A hollow spindle carries an encoder's code disc and sits on the tail of a motor shaft. Datum: the encoder housing's rear face, z = 0, +z rearward.

- Motor shaft: cone 1:10, 9.25 mm at z = -18.3, ending at z = -4.3 with an M4 thread. A cap screw, head 7 mm wide and 4 mm high, clamps the spindle. It must be adjustable to any angle, and removable.
- Bearings, 15 × 24 × 5 mm: at z = -13.7 to -8.7 and -5 to 0. Their inner rings are 17.9 mm across. A snap ring, 1 mm thick with a 14.4 mm groove, holds the front one.
- Disc: glass, 12 mm bore, 1 mm thick, glued. The detector's face is at z = 2.6 and wants a gap of 0.2 to 0.8 mm. Between z = 0 and 8, fixed parts begin 14 mm from the axis.
- A board with a 13 mm hole lies at z = 8 to 9.6; nothing may turn behind it.
- 2500 rpm, 100 °C; 3,000 a year.

Cone and bearing seats must run true to each other, so I turn them in one chucking, from 303 stainless bar, which cuts cleanly and doesn't rust.

The 1:10 bore matches the motor's cone. It grips at any angle, which a key would not. The screw's head sinks into a 7.5 mm well and ends level with the spindle at z = 8, in front of the board. A slot 2.5 mm wide across that end takes a driver through the board's hole, to set the angle or twist the spindle off.

The seat is 15 js6, a light fit, because cone and heat swell it and use up bearing clearance. At z = 0 a 17.5 mm shoulder, 0.5 mm high, touches only the inner ring. The 22 mm hub behind it then clears the rest of the bearing. Its face at z = 3.1 holds the disc 0.5 mm from the detector, in the middle of its range.

CAD program (build123d, mm):

```python
"""Encoder shaft. It seats on the cone at any angle, and one screw draws it tight."""

from build123d import *

LEAD_IN = 0.5
CLEAR = {2: 2.4, 3: 3.4, 4: 4.5, 5: 5.5, 8: 9}
FLANGE_T = 12
HOUSING_L = 186
HOUSING_END = -FLANGE_T - HOUSING_L
ENCODER_BEARING = (15, 24, 5)
ENCODER_WAVE_H = 1.2
SNAP_T = 1
SNAP_GROOVE = 14.4
SNAP_SLOT = 1.1
TAPER_D = 9.25
TAPER_Z = -203
TAPER = 1 / 10
REAR_T = 4
MOUNT_H = 12
EAR_Z = -7
LEAF_T = 0.3
ENCODER_FACE = HOUSING_END - REAR_T - MOUNT_H - LEAF_T + EAR_Z
ENCODER_LAND = 2.5
DISC_BORE = 12
DISC_Z = 3.1
DISC_HUB_D = 22
DISC_HUB_T = 2.6
RING_SEAT_D = 17.5
SPINDLE_TIP, SPINDLE_END, CONE_END = -16.5, 8, -3  # it ends under the main board, so that nothing turns among the wires behind that
SPINDLE_SLOT, SPINDLE_SLOT_DEPTH, SPINDLE_WELL_D, SPINDLE_WELL_Z = 2.5, 2, 7.5, 4  # a driver for slotted nuts turns it to the poles, and twists it off the cone


def outline(points, plane=Plane.XY):
    """A face through the points; a third number rounds that corner."""
    with BuildSketch() as sketch:
        with BuildLine():
            Polyline(*[p[:2] for p in points], close=True)
        make_face()
        for x, y, r in [p for p in points if len(p) == 3]:
            fillet(sketch.vertices().sort_by_distance((x, y, 0))[0], r)
    face = sketch.face()
    return plane * (face if face.normal_at().Z > 0 else -face)


def section(points):
    """Half of a round piece, as (radius, z)."""
    return outline(points, Plane.XZ)


SMALL_LEAD_IN = 0.3


def cone_r(z):
    """The radius of the motor shaft's cone. Here z runs forward from the motor's mounting face, which lies 221.3 in front of the encoder housing's rear face."""
    return (TAPER_D + TAPER * (z - TAPER_Z)) / 2


LAND_REAR = -ENCODER_BEARING[2]
LAND_FRONT = LAND_REAR - ENCODER_LAND
ENCODER_BEARINGS_Z = (LAND_REAR, LAND_FRONT - ENCODER_WAVE_H - ENCODER_BEARING[2])  # their front faces
SPINDLE_R, NECK_R = ENCODER_BEARING[0] / 2, DISC_BORE / 2 - 0.05  # the bearings' seat is js6, a light press: the cone and the heat swell it further
SNAP_Z = ENCODER_BEARINGS_Z[1] - SNAP_T
ENCODER_SHAFT = [(SPINDLE_R - SMALL_LEAD_IN, SPINDLE_TIP), (SPINDLE_R, SPINDLE_TIP + SMALL_LEAD_IN), (SPINDLE_R, 0), (RING_SEAT_D / 2, 0),
                 (RING_SEAT_D / 2, DISC_Z - DISC_HUB_T), (DISC_HUB_D / 2, DISC_Z - DISC_HUB_T), (DISC_HUB_D / 2, DISC_Z), (NECK_R, DISC_Z),
                 (NECK_R, SPINDLE_END - LEAD_IN), (NECK_R - LEAD_IN, SPINDLE_END)]
SPINDLE_CONE = [(cone_r(ENCODER_FACE - SPINDLE_TIP) + SMALL_LEAD_IN, SPINDLE_TIP), *[(cone_r(ENCODER_FACE - z), z) for z in (SPINDLE_TIP + SMALL_LEAD_IN, CONE_END)]]

bore = [(SPINDLE_WELL_D / 2, SPINDLE_END), (SPINDLE_WELL_D / 2, SPINDLE_WELL_Z), (CLEAR[4] / 2, SPINDLE_WELL_Z), (CLEAR[4] / 2, CONE_END), *SPINDLE_CONE[::-1]]
with BuildPart() as shaft:
    revolve(section(ENCODER_SHAFT + bore), Axis.Z)
    with BuildSketch(Plane.XY.offset(SNAP_Z)):
        Circle(DISC_HUB_D / 2)
        Circle(SNAP_GROOVE / 2, mode=Mode.SUBTRACT)
    extrude(amount=SNAP_SLOT, mode=Mode.SUBTRACT)
    with BuildSketch(Plane.XY.offset(SPINDLE_END)):
        Rectangle(DISC_HUB_D, SPINDLE_SLOT)
    extrude(amount=-SPINDLE_SLOT_DEPTH, mode=Mode.SUBTRACT)

result = shaft.part
```
